Please design the support for the front guide rail on top of a welded steel beam.

The rail is size 25: 1600 mm long, 23 mm wide and flat underneath. It has 27 M6 screws at 60 mm pitch, set out from the middle, and they reach 12 mm below its foot. The beam's top plate is 20 mm thick and should not be pierced under the rail. The beam's front edge is 40 mm from the rail's centreline, and an end stop stands 25 mm behind it near each end.

Two blocks on this rail carry at most about 1 kN downward. The rail must lie straight and level with a second one 350 mm behind, to a few microns. Sideways the rear rail is the master: it is clamped against a ground shoulder, and the front one is set parallel to it at assembly. Ten a year.

The beam's top plate moves when it is welded, so the rail needs a raised strip that can be ground flat afterwards. I use an S235 flat bar, 1600 mm long and welded to the plate. Its top is ground together with the rear rail's seat so that both lie in one plane. The bar has no shoulder: this rail is set sideways from the rear one before its screws are tightened, and its 7 mm holes give the M6 screws 0.5 mm either way for that.

The height is set by the screws. They reach 12 mm below the rail, and a 14 mm bar holds that whole thread. The M6 holes go through the bar and the beam's plate stays closed.

At 35 mm the bar is 6 mm wider than the rail on each side. This leaves room for the weld clear of the rail's foot. The bar reaches 17.5 mm from the centreline, inside the 40 mm in front and the 25 mm behind. Load hardly matters: 1 kN on solid steel is small. The holes are tapped before the bar is welded on, so that the tap can run right through.

CAD program (build123d, mm):

```python
"""X rail seat."""

from collections import namedtuple
from itertools import groupby
from build123d import *

DOWN = (0, 0, -1)
Metric = namedtuple("Metric", "pitch core clear head key sink")  # ISO 261, ISO 273, ISO 4762
M = {
    3: Metric(0.5, 2.5, 3.4, 5.5, 2.5, 6.5),
    4: Metric(0.7, 3.3, 4.5, 7, 3, 8),
    5: Metric(0.8, 4.2, 5.5, 8.5, 4, 10),
    6: Metric(1, 5, 6.6, 10, 5, 11),
    8: Metric(1.25, 6.8, 9, 13, 6, 15),
    10: Metric(1.5, 8.5, 11, 16, 8, 18),
    16: Metric(2, 14, 17.5, 24, 14, 26),
    20: Metric(2.5, 17.5, 22, 30, 17, 33),
    25: Metric(1.5, 23.5, None, None, None, None),  # fine pitch
}
LEAD_IN = 0.5
Guide = namedtuple("Guide", "length w h waist pitch screw hole head sink high gap wide body flange long steel along across thread deep")
X_GUIDE = Guide(length=1600, w=23, h=22, waist=16.6, pitch=60, screw=6, hole=7, head=11, sink=9, high=36, gap=5.5,
                wide=70, body=47, flange=14, long=84, steel=58, along=45, across=57, thread=8, deep=14)
SEAT_H = 14
SEAT_MARGIN = 6
Bore = namedtuple("Bore", "kind d depth through sink way at")


def row(pitch, count):
    return [pitch * (k - (count - 1) / 2) for k in range(count)]


def grid(xs, ys, zs):
    return [(x, y, z) for x in xs for y in ys for z in zs]


def tapped(size, depth, spots, way=DOWN, through=False):
    return [Bore("tapped", size, depth, through, None, way, at) for at in spots]


def pilot_depth(hole):
    """How deep the drill goes before a blind hole is tapped or reamed."""
    return hole.depth + (3 * M[hole.d].pitch if hole.kind == "tapped" else 0.5)


def rail_stations(guide):
    return row(guide.pitch, int((guide.length - 16) // guide.pitch) + 1)


def seat_holes(guide):
    return tapped(guide.screw, SEAT_H, grid(rail_stations(guide), [0], [SEAT_H]), through=True)


def listed(holes):
    return [hole for group in holes.values() for hole in group] if isinstance(holes, dict) else list(holes)


def mouth(hole):
    return Location(Plane(hole.at, z_dir=-Vector(hole.way)))


def cut(holes):
    """Cuts the holes into the part that is being built."""
    for _, alike in groupby(listed(holes), lambda h: h[:5]):
        alike = list(alike)
        hole = alike[0]
        with Locations(*map(mouth, alike)):
            if hole.kind == "countersunk":
                CounterSinkHole(hole.d / 2, hole.sink[0] / 2, hole.depth, 90)
            elif hole.sink:
                CounterBoreHole(hole.d / 2, hole.sink[0] / 2, hole.sink[1], hole.depth)
            elif hole.kind == "reamed":
                CounterSinkHole(hole.d / 2, hole.d / 2 + LEAD_IN, hole.depth, 90)
            else:
                Hole(hole.d / 2, hole.depth)
            if not hole.through:
                Hole((M[hole.d].core if hole.kind == "tapped" else hole.d - 0.2) / 2, pilot_depth(hole))


def plate(size, holes=(), middle=(0, 0), z=0):
    """A rectangular plate or bar that stands on the level z, with its holes."""
    with BuildPart() as part:
        with BuildSketch(Plane.XY.offset(z)):
            with Locations(middle):
                Rectangle(*size[:2])
        extrude(amount=size[2])
        cut(holes)
    return part.part


guide = X_GUIDE

result = plate((guide.length, guide.w + 2 * SEAT_MARGIN, SEAT_H), seat_holes(guide))
```
